When a gripper's magnetic switch is replaced, the new one should go back to the same height without measuring. This small stop stays in the switch's slot and marks the place. The slot runs along the front face: a round channel of 4.2 mm with its axis 2.3 mm behind the face, open through a mouth 3.2 mm wide, with its bottom about 4.3 mm deep. The stop enters from the open upper end, must lock at any height from the front, and may not stand out of the face. It only feels a switch being pushed against it. One a gripper makes 1,500 a year.

The stop slides in a round channel, so round stock does most of the work: 4 mm aluminium rod, sawn to 5.5 mm, flatted, tapped and anodised black.

It has 0.2 mm of play in the 4.2 mm channel and can't leave through the 3.2 mm mouth. An M2 thread runs straight across it. A set screw, turned from the front, presses on the slot's bottom and pushes the stop against the mouth's lips, which locks it.

The flat lies 1.4 mm from the axis and faces the mouth. It gives the drill and tap a level start and leaves 3.4 mm of thread. The lips touch the round sides 1.2 mm from the axis, just behind the flat, so they still bear on the full radius.

The model, in build123d:

```python
"""Sensor stop."""

from build123d import *

STOP_D = 4
STOP_L = 5.5
STOP_FLAT = 1.4
STOP_M = 2

with BuildPart() as part:
    Cylinder(STOP_D / 2, STOP_L)
    split(bisect_by=Plane.XZ.offset(STOP_FLAT), keep=Keep.BOTTOM)
    with Locations(Plane.XZ):
        Hole(STOP_M / 2)

result = part.part
```
